- Four of these stand on a light panel and hold a second one upright on top of it until that is bolted on.
- Datum: the lower panel's top face. The upper panel's underside is 6 mm above.
- Both walls are 1 mm steel, nearly 1.2 with paint, and have the same keyhole: a 9 mm hole that runs into a 5 mm slot, 8 mm long.
- The post stands in the closed end of the lower slot, reachable from inside. The upper panel drops over it and slides 8 mm.
- The posts are 50 mm apart from front to back. The upper panel weighs 119 N and is 918 mm tall; a 20 N nudge at its top must not tip it.
- 8,000 a year.

A nudge of 20 N at 918 mm makes 18.4 N m. Over 50 mm, and shared by two posts, that is 184 N of pull on each. The post therefore needs a head that locks, not just a peg.

It is turned from free-cutting steel, zinc plated. The 12 mm body is 6 mm high and sets the gap; it is wider than the 9 mm hole, so the upper panel rests on it. Above comes a 4 mm neck, which slides in the 5 mm slot and is pulled with only 15 N/mm². At 1.6 mm long it leaves 0.4 mm over the painted wall. The 8 mm head drops through the hole with 0.5 mm a side and overlaps the slot by 1.5.

Below, an M4 thread 8 mm long passes the lower slot and takes a nut from inside. A short undercut beneath the body lets the thread run out, so that the body sits flat.

CAD program (CadQuery, mm):

```python
"""Stacking post. Stands on the lower panel; the upper one drops over its head and slides back to lock."""

import cadquery as cq

GAP_Z = 6
POST_D, POST_NECK, POST_NECK_L, POST_HEAD, POST_HEAD_T, POST_L, POST_RELIEF = 12, 4, 1.6, 8, 2, 8, 0.9

post = (
    cq.Workplane("XY")
    .circle(POST_D / 2).extrude(GAP_Z)
    .faces(">Z").workplane().circle(POST_NECK / 2).extrude(POST_NECK_L)
    .faces(">Z").workplane().circle(POST_HEAD / 2).extrude(POST_HEAD_T)
    .faces("<Z").workplane().circle(3 / 2).extrude(POST_RELIEF)
    .faces("<Z").workplane().circle(4 / 2).extrude(POST_L - POST_RELIEF)
    .faces("<Z or >Z").edges().chamfer(0.5)
)

result = post
```
